- Roofs over the recoil spring in a mower's track unit and carries the slide on which the track's upper run rests.
- It joins two side plates whose inner faces stand 100 mm apart.
- Datum: the front end of the spring, on its axis. The spring is 80 mm thick and 365 long, and lies level.
- The slide is 750 mm long and 20 wide. The middle of its seat lies 336 mm behind the datum and 83 above, and the seat rises 5.8 degrees to the rear. Three M6 screws, 270 mm apart, hold it from above.
- The sprocket's teeth pass 764 mm behind the datum and throw mud forward.
- Load: about 14 kg of track, bouncing.
- 400 a year. Nobody can reach a nut underneath later.

The track's upper run weighs little, so stiffness and welding settle the sheet: 4 mm S235, laser-cut and bent once. It is exactly as wide as the 100 mm gap, so it can be welded to both side plates and makes a box of them.

The long leg, 777 mm, follows the slide's slope. It starts 50 mm ahead of the spring, where the room is tightest, and clears the spring's front end by about 5 mm. At the rear the sheet turns down for 116 mm and shuts the upper half of the box against what the sprocket throws. It ends 2 mm above the spring's axis, so some mud still gets in below it. That leg stays 37 mm clear of the teeth.

Three holes of 8.75 mm take M6 clinch nuts, pressed in before welding, so a worn slide is changed from above with one key. The cover is powder-coated with the carriage.

The part in CadQuery (millimetres):

```python
"""Carriage cover. y runs to the rear and z up; the front end of the spring's axis lies at (0, -405, 198)."""

import cadquery as cq

LEFT = (1, 0, 0)
CLINCH_HOLE = 8.75
CARRIAGE_IN = 50
COVER_T = 4
COVER_LINE = [(-455, 238), (318, 316), (318, 200)]
SLIDE_SCREWS = (-270, 0, 270)

front, bend, foot = [cq.Vector(0, y, z) for y, z in COVER_LINE]
along = (bend - front).normalized()
up = cq.Vector(LEFT).cross(along)

# The sheet lies outside the line. Its inner bend radius is 1.25 thicknesses.
inner = 1.25 * COVER_T
outer_front = front + up * COVER_T
outer_bend = bend + cq.Vector(0, COVER_T, COVER_T * (1 + along.z) / along.y)
outer_foot = foot + cq.Vector(0, COVER_T, 0)
section = [(p.y, p.z) for p in (front, bend, foot, outer_foot, outer_bend, outer_front)]

SLIDE_PLACE = cq.Plane(origin=(front + bend) * 0.5 + up * COVER_T, xDir=LEFT, normal=up)

cover = (
    cq.Workplane("YZ")
    .polyline(section)
    .close()
    .extrude(CARRIAGE_IN, both=True)
    .edges(cq.selectors.NearestToPointSelector(bend.toTuple()))
    .fillet(inner)
    .edges(cq.selectors.NearestToPointSelector(outer_bend.toTuple()))
    .fillet(inner + COVER_T)
    .copyWorkplane(cq.Workplane(SLIDE_PLACE))
    .pushPoints([(0, v) for v in SLIDE_SCREWS])
    .hole(CLINCH_HOLE, COVER_T)
)

result = cover
```
